- Joins the tops of two uprights to two cross rods, at the right of an open printer frame.
- Datum: midway between the uprights, level with their top ends. x points outward, y to the rear, z up.
- Uprights: 8 mm steel rods at x = 0, y = ±41, ending at z = 0.
- Cross rods: 8 mm, along x from the left, at y = −41 and −12, z = −2, ending at x = −10.
- An 8 mm lead screw at x = −22, y = 0 ends at z = −12 and must turn freely.
- The rising gantry reaches z = −46 at the front upright, −32 round the lead screw and −19 at the rear upright (y = 28.5 to 54).
- An accessory's M3 screw goes in from above at x = −23, y = −31.
- People lift the 5.5 kg printer by its top frame: 27 N on this corner.
- Room temperature; 1,500 a year.

The corner has to hold four rods square to each other and keep out of the gantry's way. It carries little load and no heat, so PLA at 20% infill will do. It is printed on its flat top face, and the cross rods' sockets have pitched roofs that need no support.

The underside follows the gantry. It lies at z = −30 at the front and slopes up to −12 at the rear, which leaves 5.8 mm over the gantry's rear tower. The front upright therefore gets a socket 30 mm deep, and the rear one only about 11 mm. The cross rods sit 22 mm deep.

An M3 set screw in a trapped nut locks each rod. A boss behind each nut gives it 4.4 mm to push against, because the screw's whole force lands there. The lead screw ends level with the mouth of a 10 mm bore, 3 mm deep, and touches nothing.

The model, in FreeCAD:

```python
"""Right corner, drawn in the whole printer's coordinates: the brief's datum lies at (160, 0, 378)."""

import math

import FreeCAD as App
import Part
from FreeCAD import Vector

X, Y, Z = Vector(1, 0, 0), Vector(0, 1, 0), Vector(0, 0, 1)
SIDES = (-1, 1)
ROD_D = 8
LONG_ROD, SHORT_ROD = 360, 300
SOCKET_D, LYING_SOCKET_D = ROD_D + 0.2, ROD_D + 0.3
ROD_PASS = 10  # where a rod runs free through a print
LEAD_IN = 0.5
BRIDGE_STEP = 0.2  # one printed layer
COLUMN_X, COLUMN_Y, COLUMN_FOOT = 160, 41, 18
COLUMN_TOP = COLUMN_FOOT + LONG_ROD
ROD_END = SHORT_ROD / 2
TOP_ROD_Y, TOP_ROD_Z = (-41, -12), 376
SCREW_X = 138
SCREW_LENGTH = 330
M3_PASS = 3.3
NUT_FLATS, NUT_THICK = 5.5, 2.4
TRAP_FLATS, TRAP_GRIP, TRAP_PLAY = 5.8, NUT_FLATS - 0.08, 0.3  # a slot narrows to a seat that pinches its nut
SET_SCREW = 6
MOTOR_FACE_Z = 36  # the face of the lead screw's motor, from which the screw's length counts
CORNER_TOP, CORNER_X, CORNER_INNER = 385, 169, 128
CORNER_LOW, CORNER_HIGH, CORNER_LEG = 348, 366, 152
COLUMN_NUT, LOCK_WALL = 3.4, 4.4  # the corners' nuts lie against the columns; wall and boss behind each nut
NUT_FLOOR_END = -22  # the floor of the front nut's slot ends here, 2 thick


def block(x0, x1, y0, y1, z0, z1):
    return Part.makeBox(x1 - x0, y1 - y0, z1 - z0, Vector(x0, y0, z0))


def bore(at, way, d, depth):
    return Part.makeCylinder(d / 2, depth, Vector(at), way)


def taper(at, way, d0, d1, length):
    return Part.makeCone(d0 / 2, d1 / 2, length, Vector(at), way)


def extruded(points, way):
    return Part.Face(Part.makePolygon([*points, points[0]])).extrude(way)


def socket(at, way, d, depth):
    """A bore with a lead-in at its mouth."""
    return [bore(at, way, d, depth), taper(at, way, d + 2 * LEAD_IN, d, LEAD_IN)]


def rod_socket(at, way, depth, up=Z):
    """A lying socket for a rod, with a pitched roof that prints without support."""
    shoulder, ridge = LYING_SOCKET_D / 2 * math.sqrt(0.5), ROD_D / 2 + 0.6
    across = up.cross(way)
    outline = both([(shoulder, shoulder), (2 * shoulder - ridge, ridge)])
    roof = extruded([Vector(at) + across * a + up * b for a, b in outline], way * depth)
    return [*socket(at, way, LYING_SOCKET_D, depth), roof]


def prism(along, outline, start, end):
    """An outline extruded along "x" (points are y, z), "y" (x, z) or "z" (x, y)."""
    if along == "x":
        points, way = [Vector(start, a, b) for a, b in outline], X
    elif along == "y":
        points, way = [Vector(a, start, b) for a, b in outline], Y
    else:
        points, way = [Vector(a, b, start) for a, b in outline], Z
    return extruded(points, way * (end - start))


def both(half):
    """A half outline and its mirror image across the first coordinate's zero."""
    return [*half, *[(-a, b) for a, b in reversed(half)]]


class Bolt:
    """A screw seated at `at` and pointing along `way`. Its nut lies `nut` further on, and comes in from `slot` over `reach`."""

    trap = NUT_THICK + TRAP_PLAY

    def __init__(self, at, way, nut, slot, reach, sink):
        self.at, self.way, self.nut = at, way, nut
        self.slot, self.reach, self.sink = slot, reach, sink

    @property
    def nut_seat(self):
        """The nut's place: y points out of the slot, z along the screw."""
        turn = App.Rotation(self.slot.cross(self.way), self.slot, self.way, "ZXY")
        return App.Placement(self.at + self.way * self.nut, turn)


def rod_lock(centre, way, slot, reach, sink, d=ROD_D, nut=2):
    """A set screw in a trapped nut, its tip on a rod."""
    return Bolt(Vector(centre) - way * (d / 2 + SET_SCREW), way, nut, slot, reach, sink)


def bridges(span):
    """Two steps, a slot and then a square, by which the printer bridges a recess that a screw's hole leaves."""
    return [
        block(-span / 2, span / 2, -M3_PASS / 2, M3_PASS / 2, -BRIDGE_STEP, 0),
        block(-M3_PASS / 2, M3_PASS / 2, -M3_PASS / 2, M3_PASS / 2, -2 * BRIDGE_STEP, 0),
    ]


def bolt_room(bolt, up):
    """The hole and nut trap of one screw, in a piece that is printed toward up."""
    room = bore(bolt.at - bolt.way * bolt.sink, bolt.way, M3_PASS, bolt.sink + SET_SCREW + 1)
    # half a hexagon, which opens into the slot
    side = TRAP_GRIP / math.sqrt(3)
    outline = [(0, -side), *both([(TRAP_GRIP / 2, -side / 2), (TRAP_GRIP / 2, 1.6), (TRAP_FLATS / 2, 3.2), (TRAP_FLATS / 2, bolt.reach)])]
    pieces = [prism("z", outline, 0, bolt.trap)]
    if bolt.way.dot(up) < -0.99:
        pieces += bridges(TRAP_GRIP)
    for piece in pieces:
        room = room.fuse(piece.transformed(bolt.nut_seat.toMatrix())).removeSplitter()
    return room


COLUMN_LOCKS = [rod_lock((COLUMN_X, y, z), -X, Y, reach, 2, nut=COLUMN_NUT) for y, z, reach in ((-COLUMN_Y, CORNER_LOW + 8, 50), (COLUMN_Y, COLUMN_TOP - 4, 16))]
CORNER_LOCKS = [*COLUMN_LOCKS, *[rod_lock((CORNER_INNER + 9, y, TOP_ROD_Z), Z, -X, 10, 20) for y in TOP_ROD_Y]]

plan = [(CORNER_X, -48), (144, -55), (139, -55), (CORNER_INNER, -49), (CORNER_INNER, -4), (149, 57), (160, 57), (CORNER_X, 53)]
corner = prism("z", plan, CORNER_LOW, CORNER_TOP)
corner = corner.makeChamfer(1, [e for e in corner.Edges if e.CenterOfMass.z > CORNER_TOP - 0.01])
corner = corner.cut(prism("x", [(-33, CORNER_LOW), (COLUMN_Y - 8, CORNER_HIGH), (60, CORNER_HIGH + 2), (60, CORNER_LOW)], CORNER_INNER, CORNER_X))
corner = corner.cut(prism("y", [(CORNER_INNER, CORNER_HIGH), (CORNER_LEG + 1, CORNER_LOW), (CORNER_INNER, CORNER_LOW)], -60, 60))
corner = corner.cut(block(CORNER_INNER, CORNER_LEG, -COLUMN_Y - 4, 60, CORNER_LOW, CORNER_HIGH))  # open behind the front gusset
for lock in CORNER_LOCKS:  # a boss behind each nut
    corner = corner.fuse(taper(lock.at + lock.way * (lock.nut - LOCK_WALL), lock.way, 9, 13.8, 2.4))
corner = corner.removeSplitter()

cuts = [bore((CORNER_INNER + 9, -31, CORNER_HIGH), Z, M3_PASS, CORNER_TOP - CORNER_HIGH)]  # takes an accessory's screw
for s in SIDES:
    cuts.append(bore((COLUMN_X, s * COLUMN_Y, COLUMN_TOP), -Z, SOCKET_D, COLUMN_TOP - CORNER_LOW))
cuts.append(taper((COLUMN_X, -COLUMN_Y, CORNER_LOW), Z, SOCKET_D + 2 * LEAD_IN, SOCKET_D, LEAD_IN))
cuts.append(taper((COLUMN_X, COLUMN_Y, CORNER_HIGH), Z, SOCKET_D + 3, SOCKET_D, 1.5))
for y in TOP_ROD_Y:
    cuts += rod_socket((CORNER_INNER, y, TOP_ROD_Z), X, ROD_END - CORNER_INNER, -Z)
cuts.append(bore((SCREW_X, 0, CORNER_LOW), Z, ROD_PASS, MOTOR_FACE_Z + SCREW_LENGTH + 3 - CORNER_LOW))  # the screw's end runs free
cuts += [bolt_room(lock, -Z) for lock in CORNER_LOCKS]
for lock in COLUMN_LOCKS:  # a window from the nut to the column's socket
    window = block(-TRAP_FLATS / 2, TRAP_FLATS / 2, -TRAP_FLATS / 2, TRAP_FLATS / 2, lock.trap, lock.trap + ROD_D / 2)
    cuts.append(window.transformed(lock.nut_seat.toMatrix()))
front = COLUMN_LOCKS[0]  # its slot opens downward before it runs out through the sloped underside
cuts.append(block(front.at.x - front.nut - front.trap, front.at.x - front.nut, NUT_FLOOR_END, 0, CORNER_LOW, front.at.z))
for tool in cuts:
    corner = corner.cut(tool)

result = corner.removeSplitter()
Part.show(result)
```
